Please design the shaft for a direct-drive propeller motor. It holds the rotating stack together and centres the propeller.

From the lower bearing's bottom face upward, the 12 mm bores are: bearing 0 to 8 mm, spacer to 20, bearing to 28, spacer to 40, rotor bell to 55. The shaft must clamp them all. At the bottom a 1.2 mm washer with a 5.3 mm hole bears on the lower inner ring, held by an M5 x 10 screw. Above 55 mm lies the propeller's hub: a 3 mm plate with a 16.2 mm hole, then a spacer with a 16.1 mm bore.

The propeller is screwed to the bell, so drive torque bypasses the shaft. Lift of up to 190 N pulls the bell upward at up to 3,300 rpm. The motor is open to damp air and spray drift. We make 600 a year, and flying weight matters.

Since no torque passes through it, the shaft is in effect a precise clamping bolt. I turn it from 420 stainless, which resists the damp and can be hardened.

One diameter, 11.99 mm, runs through the whole stack, so it is turned in a single chucking and both bearings share one axis. A 16 mm head bears on the bell at 55 mm and carries the lift. It is 6 mm high, so it passes through the 3 mm plate and 3 mm into the spacer, centring both. In a plain corner under the head, turning would leave a radius of 0.2 mm or more, which would ride on the edge of the bell's unchamfered bore and hold the head about 0.16 mm off the bell. So a groove runs round the shaft there, 0.3 mm deep and 1.5 mm wide. Its own 0.2 mm corners end 0.1 mm inside the bore's edge, and the head seats flat.

The lower end stops 0.3 mm above the bearing's face. The washer therefore presses on the inner ring and not on the shaft. The M5 thread is 11 mm deep.

A 6.5 mm hole, 42 mm deep from the top, takes out 29% of the section there but only about 9% of its bending stiffness. At the groove the wall round it is still 2.4 mm thick. Some 5 mm of solid metal remains between it and the thread's drilling. Left open, the hole would be a cup that holds 1.4 ml of rain and spray, and 420 pits where such liquid stands. So a roughened nylon plug, 6.4 mm thick and 5 mm long, is glued into its mouth with epoxy, flush with the head. The same epoxy coats the top of the head, as the spacer's bore above it can also hold liquid while the motor stands.

The part in CadQuery (millimetres):

```python
"""Motor shaft. The lower bearing's bottom face, the brief's zero, lies at z = 31."""

import cadquery as cq

PITCH = {3: 0.5, 4: 0.7, 5: 0.8, 6: 1, 8: 1.25}
BEARING_BORE = 12
BEARING_W = 8
SPACER_L = 12
BEARING_Z = (31, 31 + BEARING_W + SPACER_L)
BELL_TOP = 86
SHAFT_HEAD_D = 16
SHAFT_HEAD_H = 6
SHAFT_THREAD = (5, 11)
SHAFT_HOLLOW = (6.5, 42)  # a glued nylon plug closes its mouth
GROOVE_DEPTH, GROOVE_W, GROOVE_CORNER = 0.3, 1.5, 0.2  # under the head, so that it seats flat on the bell


def rod(z, d, length):
    return cq.Workplane("XY", origin=(0, 0, z)).circle(d / 2).extrude(length)


def tapped(z, d, depth):
    """A blind thread, drilled three pitches deeper."""
    return rod(z, d, depth).union(rod(z, d - PITCH[d], depth + 3 * PITCH[d]))


SHAFT_END, SHAFT_D = BEARING_Z[0] + 0.3, BEARING_BORE - 0.01  # it ends short of the lower inner ring's face, so that the washer clamps the ring
GROOVE_R = SHAFT_D / 2 - GROOVE_DEPTH
SHAFT_OUTSIDE = [
    (SHAFT_D / 2 - 0.5, SHAFT_END),
    (SHAFT_D / 2, SHAFT_END + 0.5),
    (SHAFT_D / 2, BELL_TOP - GROOVE_W),
    (GROOVE_R, BELL_TOP - GROOVE_W),
    (GROOVE_R, BELL_TOP),
    (SHAFT_HEAD_D / 2, BELL_TOP),
    (SHAFT_HEAD_D / 2, BELL_TOP + SHAFT_HEAD_H - 0.5),
    (SHAFT_HEAD_D / 2 - 0.5, BELL_TOP + SHAFT_HEAD_H),
]

shaft = (
    cq.Workplane("XZ")
    .polyline([(0, SHAFT_END), *SHAFT_OUTSIDE, (0, BELL_TOP + SHAFT_HEAD_H)])
    .close()
    .revolve(360, (0, 0, 0), (0, 1, 0))
    .edges("%CIRCLE")
    .filter(lambda e: abs(e.radius() - GROOVE_R) < 0.01)
    .fillet(GROOVE_CORNER)
)
hollow_d, hollow_depth = SHAFT_HOLLOW
shaft = shaft.cut(tapped(SHAFT_END, *SHAFT_THREAD))
shaft = shaft.cut(rod(BELL_TOP + SHAFT_HEAD_H, hollow_d, -hollow_depth))

result = shaft
```
